- Carries up to 14.2 A between a transformer's soldered inner leads and a screw clamp for the cabinet's cable. Five are used in each unit, 7,500 a year.
- Datum: the screw's axis and the contact face under it. The cable comes in from the front and is pressed on this face with about 1,500 N.
- A steel cage holds the part from below, in a window 5.6 mm wide that runs from 6 mm behind the axis to 6 mm ahead.
- Behind the cage, from 6.2 to 10.7 mm, a plastic ledge lies 0.1 mm above the contact face. A wall closes the space there.
- Ahead, the part leaves through a way 6.6 mm wide, which widens to 7.7 mm from 1.8 mm below the contact face downward. From 10.2 mm ahead it must run under a plastic sill, whose underside is 1.8 mm below the contact face, and then under a cover. The cover's front wall stands 20 mm ahead.
- Up to two leads of 4 mm² hook into the part and are soldered from the front.

One strip serves as contact and solder tag, so the cabinet's cable has the only screwed joint. Copper carries the current with little heat, and tin keeps the contact face clean and takes solder. At 7,500 a year a progressive die pays.

- **Section 5.4 x 1.2 mm:** it fits the 5.6 mm window and runs at 14.2 A / 6.5 mm² = 2.2 A/mm².
- **Flat, 16.8 mm long:** it reaches 10.6 mm behind the screw, under the ledge. When a lead pushes the tag down, the ledge stops the rear end from rising.
- **Bend 30° down, just ahead of the cage:** a straight strip would run into the sill. This one clears the sill's rear edge by about 0.1 mm, and the tag still faces the soldering iron. The inside radius is one thickness.
- **Eye 5 x 2.6 mm:** two leads lie in it side by side. The copper left beside it is 2 × 1.4 × 1.2 = 3.4 mm², or 4.2 A/mm² over a few millimetres.

The model, in build123d:

```python
"""Large bar."""

from types import SimpleNamespace
from build123d import *

LARGE = SimpleNamespace(
    pitch=11.25, depth=25, top=23, shoulder=23, floor=-3.5, sill=-3.6, mouth=(6.6, 11), axis=13, hole=4.6, pad=10, marker=(4.3, 3, 8),
    cage=(12, 9, 15), roof=4, width=5.4, plate=0.8, tag=9.8, bend=30,
    thread=4, lead=0.7, shank=12, head=(7, 2.6), slot=1.2, travel=7)
BAR_T, TAG_W, TAG_END, EYE = 1.2, 5.4, 4, (5, 2.6)  # two leads of 4 mm2 hook into the eye
BACK = 0.3
PLAY = 0.1
SKIN = 2


def bed(t):
    """Where a bar's flat begins and ends, from the screw's axis."""
    return BACK + SKIN + PLAY - t.axis, t.cage[0] / 2 + 2 * PLAY


def tag(t):
    """Middle plane of a bar's solder tag, at its eye; the bar's top lies at z = 0 under the screw."""
    return Pos(bed(t)[1], 0, -2 * BAR_T) * Rot(Y=t.bend) * Pos(t.tag, 0, 1.5 * BAR_T)


t = LARGE

with BuildPart() as strip:
    with BuildSketch(Plane.XZ):
        with BuildLine():
            flat = Line(*[(x, -BAR_T / 2) for x in bed(t)])
            bend = JernArc(flat @ 1, flat % 1, 1.5 * BAR_T, -t.bend)
            PolarLine(bend @ 1, t.tag, -t.bend)
        trace(line_width=BAR_T)
    extrude(amount=t.width / 2, both=True)
    with BuildSketch(Plane(tag(t))):
        RectangleRounded(2 * TAG_END, TAG_W, BAR_T / 2)
    extrude(amount=BAR_T / 2, both=True)
    with BuildSketch(Plane(tag(t))):
        SlotOverall(*EYE)
    extrude(amount=BAR_T, both=True, mode=Mode.SUBTRACT)

result = strip.part
```
